- Job: keep the sharp edges of a steel plate off the thin film of an ink bag.
- Datum: the plate's centre and outer face.
- Plate: 56.2 × 38.2 × 0.3 mm, corners 4 mm, with four 2 mm holes at 44 × 28 mm centres.
- Film: soft polypropylene, heat sealed to the guard over the middle 30 × 10 mm only. Beyond that it lifts and folds as the plate moves 8 mm.
- The film is anchored to a ring whose opening is 68.6 × 50.6 mm, and needs 5 mm of free span.
- At the end of travel the plate's inner face comes within 0.8 mm of an identical plate, which carries the same fixings.
- No adhesive may touch the ink, which can be solvent-based.
- 1,000,000 pieces a year.

The film seals to polypropylene, so the guard is polypropylene sheet, 0.3 mm thick, cut on a steel-rule die.

It measures 58.6 × 40.6 mm: 1.2 mm beyond the plate on every side, and 5 mm short of the ring. The corners are 5.2 mm, concentric with the plate's.

With adhesive ruled out, the sheet makes its own rivets. A hot tool pushes material from a dimple, 5 mm across and 0.1 mm deep, through each plate hole. The dimple gives 1.96 mm³; the 2 mm post and its head need 1.87 mm³.

The heads are 2.8 mm across and only 0.15 mm high. Two facing heads take 0.3 mm of the 0.8 mm left between the plates.

CAD program (FreeCAD, mm):

```python
"""Edge guard."""

import FreeCAD as App
import Part
from FreeCAD import Vector

LENGTH = 91.5
DEPTH = 60
SNOUT_L = 13.5
BAND = 4.7
FILM_SKIRT = 5
PLATE_T, PLATE_R, GUARD_T, GUARD_LAP = 0.3, 4, 0.3, 1.2
GUARD_L, GUARD_W = LENGTH - SNOUT_L - 2 * (BAND + FILM_SKIRT), DEPTH - 2 * (BAND + FILM_SKIRT)
STAKE_D, STAKE_HEAD, STAKE_DIMPLE, STAKE_PITCH = 2, (2.8, 0.15), (5, 0.1), (44, 28)  # the guard is melted through four holes in its plate
staked = True

guard = Part.makeBox(GUARD_L, GUARD_W, GUARD_T, Vector(-GUARD_L / 2, -GUARD_W / 2, 0))
corners = [e for e in guard.Edges if abs(e.tangentAt(e.FirstParameter).z) > 0.99]
guard = guard.makeFillet(PLATE_R + GUARD_LAP, corners)

if staked:
    spots = [(x * STAKE_PITCH[0] / 2, y * STAKE_PITCH[1] / 2) for x in (-1, 1) for y in (-1, 1)]
    stakes = [Part.makeCylinder(STAKE_D / 2, PLATE_T, Vector(x, y, -PLATE_T)) for x, y in spots]
    heads = [
        Part.makeCylinder(STAKE_HEAD[0] / 2, STAKE_HEAD[1], Vector(x, y, -PLATE_T - STAKE_HEAD[1]))
        for x, y in spots
    ]
    dimples = [
        Part.makeCylinder(STAKE_DIMPLE[0] / 2, STAKE_DIMPLE[1], Vector(x, y, GUARD_T - STAKE_DIMPLE[1]))
        for x, y in spots
    ]
    guard = guard.multiFuse(stakes + heads).cut(Part.makeCompound(dimples)).removeSplitter()

result = guard
Part.show(result)
```
